- Two of these, face to face, make the piston of a 25 mm air cylinder.
- Datum: the plane where they meet, z = 0. The outer end, at z 11, is clamped by a 12 mm spear foot with 3.3 kN.
- Through the middle: a 5.97 mm rod shank with M6 at its end, sealed at z 0 by one O-ring 6 x 1.
- Shut in between the halves: a ring magnet and two plates, 20 x 10 and 5 mm thick together, and a guide band 7 long, 21.1 inside and 24.8 outside.
- Each half carries a lip seal 25 x 19 x 3 and a rubber ring 21 x 10 x 1.5, which ends level with z 11.
- 25 bar; end knocks of about 3 kN through the rubber.
- 3,000 a year.

Splitting the piston lets magnet and band go in whole, and making the halves alike needs one lathe program. They are turned from 6061, which keeps the moving mass low and doesn't disturb the magnet.

The hubs must meet before anything brittle is squeezed. Each is 2.65 mm long, so the pair leaves 5.3 mm for the 5 mm magnet pack. The band's 21 mm seats leave it 7.3 mm. The hub ends touch on about 20 mm², which at 3.3 kN is roughly 160 MPa.

A 45° chamfer in each hub's bore opens to 8 mm, and the two close to one groove round the O-ring.

The flange is 24.4 mm, so the band touches the bore first. The seal's groove is 19 mm across and 3.4 wide. A 10 mm boss, 1.5 high, centres the rubber ring and takes the clamping in its place.

The model, in OpenSCAD:

```openscad
// Piston half. The hub's end, which meets the other half, is z = 0.

$fn = 96;

STROKE = 50;
TRAVEL = STROKE + 0.5;  // so that the tolerances never leave less than the full stroke
LEAD = 0.3;  // edge chamfers; the hub's outer edge has half of it
BODY_L = 90;
REAR_SPIGOT = 5.5;
FRONT_SPIGOT = 12;
PISTON_L = BODY_L - TRAVEL - REAR_SPIGOT - FRONT_SPIGOT;  // over its buffers
PISTON_D = 24.4;
PISTON_FLANGE = 1.3;
BUFFER_ID = 10;
BUFFER_T = 1.5;
PISTON_GROOVE_D = 19;
PISTON_GROOVE_W = 3.4;
BAND_SEAT_D = 21;
BAND_SEAT_L = 1;
HUB_D = 9.8;
HUB_L = 2.65;
GLAND_D = 8;  // the two hubs' 45 degree chamfers close to one groove round the O-ring
SHANK_D = 6;

// The half section of a round shape about Z, from its [diameter, z] corners.
module half_section(corners) {
    polygon([for (c = corners) [c[0] / 2, c[1]]]);
}

top = PISTON_L / 2;
face = top - BUFFER_T;
groove_to = face - PISTON_FLANGE;

module half() {
    rotate_extrude()
        half_section([
            [GLAND_D, 0],
            [HUB_D - LEAD, 0],
            [HUB_D, LEAD / 2],
            [HUB_D, HUB_L],
            [BAND_SEAT_D - 2 * LEAD, HUB_L],
            [BAND_SEAT_D, HUB_L + LEAD],
            [BAND_SEAT_D, HUB_L + BAND_SEAT_L],
            [PISTON_D, HUB_L + BAND_SEAT_L],
            [PISTON_D, groove_to - PISTON_GROOVE_W],
            [PISTON_GROOVE_D, groove_to - PISTON_GROOVE_W],
            [PISTON_GROOVE_D, groove_to],
            [PISTON_D, groove_to],
            [PISTON_D, face - LEAD],
            [PISTON_D - 2 * LEAD, face],
            [BUFFER_ID, face],
            [BUFFER_ID, top - LEAD],
            [BUFFER_ID - 2 * LEAD, top],
            [SHANK_D + 2 * LEAD, top],
            [SHANK_D, top - LEAD],
            [SHANK_D, (GLAND_D - SHANK_D) / 2]
        ]);
}

half();
```
